Busway blades project 118 mm from the end of a housing 103 mm high, and on each side of them an earthed guard must also serve as a contact face for the joint. Taking the housing's end face, centreline and mid-height as datum, the contact face is flat, turned toward the blades and parallel to them, 35 mm from the centreline and reaches at least to their tips; M6 threads in the end face lie 24 mm from the centreline, 40.5 mm above and below mid-height, and a rubber collar fills the first 15 mm. On one side the neutral blade's face is 26.5 mm from the centreline and needs 8 mm of air at rest. People lean on the guard with 100 N sideways, 108 mm out, which must not bend it permanently; the sample is always dead, and takes 800 guards a year.

A flat contact face and a flat foot make an L, so it is laser cut and bent once from 2.28 mm S355 sheet, then zinc plated.

The push is hardest on the foot, at the line of the two screw holes: 100 x 107 / ((98 - 2 x 6.6) x 2.28² / 6) = 146 MPa on average, against 355 MPa yield. The screws concentrate the stress, so a push test is still needed. Sheet of 1.5 mm would average about 337 MPa, with almost nothing left for that.

The long leg of the L bends at least 2 mm under the push and springs back. That cuts the 8.5 mm of air to 6.5 mm or less while it lasts, which I accept on a sample that is never live.

The plate is 119 mm long, so it ends 1 mm past the tips and guards them. Its 98 mm height leaves 5.2 mm of steel outside each hole. The inside bend radius is 3.5 mm, which keeps an 11.8 mm spring washer on the flat. Exposed corners are rounded to 3 mm.

The part in OpenSCAD (millimetres):

```openscad
// Side plate. Guards the tips, and carries earth to the outer plates of the joint pack.

$fn = 96;

HOUSING_H = 103;
CHANNEL_H = 53;
WEB = 3;
COVER_H = (HOUSING_H - CHANNEL_H) / 2;
M6_CLEAR = 6.6;
BLOCK_H = COVER_H - WEB;
BOSS_X = 24;
BOSS_Z = (HOUSING_H - BLOCK_H) / 2;
PLATE_T = 2.28;
PLATE_L = 119;
PLATE_GAP = 70;
PLATE_BEND_R = 3.5;
PLATE_CORNER_R = 3;
PLATE_H = 98;
FILLER_W = 30;

inside = PLATE_GAP / 2;
outside = PLATE_GAP / 2 + PLATE_T;
eps = 0.01;

// Quarter arc about the centre of the bend, from the foot (0) to the wall (1)
function bend(r, from, to) = [
    for (i = [0 : $fn / 4])
        let (a = -90 + 90 * (from + (to - from) * i / ($fn / 4)))
            [inside - PLATE_BEND_R + r * cos(a), PLATE_T + PLATE_BEND_R + r * sin(a)]
];

module section() {
    polygon(concat(
        [[FILLER_W / 2, 0]],
        bend(PLATE_BEND_R + PLATE_T, 0, 1),
        [[outside, PLATE_L], [inside, PLATE_L]],
        bend(PLATE_BEND_R, 1, 0),
        [[FILLER_W / 2, PLATE_T]]
    ));
}

// What a rounded corner takes away, with the centre of its arc at the origin
module corner_cut() {
    linear_extrude(PLATE_T + 2 * eps)
        difference() {
            square(PLATE_CORNER_R + eps);
            circle(PLATE_CORNER_R);
        }
}

module plate() {
    difference() {
        linear_extrude(PLATE_H, center = true)
            section();

        for (side = [0, 1])
            mirror([0, 0, side]) {
                // Corners at the end of the wall
                translate([inside - eps, PLATE_L - PLATE_CORNER_R, PLATE_H / 2 - PLATE_CORNER_R])
                    rotate([90, 0, 90])
                        corner_cut();

                // Corners at the end of the foot
                translate([FILLER_W / 2 + PLATE_CORNER_R, -eps, PLATE_H / 2 - PLATE_CORNER_R])
                    rotate([90, 0, 180])
                        corner_cut();

                // Screw holes in the foot
                translate([BOSS_X, -eps, BOSS_Z])
                    rotate([-90, 0, 0])
                        cylinder(h = PLATE_T + 2 * eps, r = M6_CLEAR / 2);
            }
    }
}

plate();
```
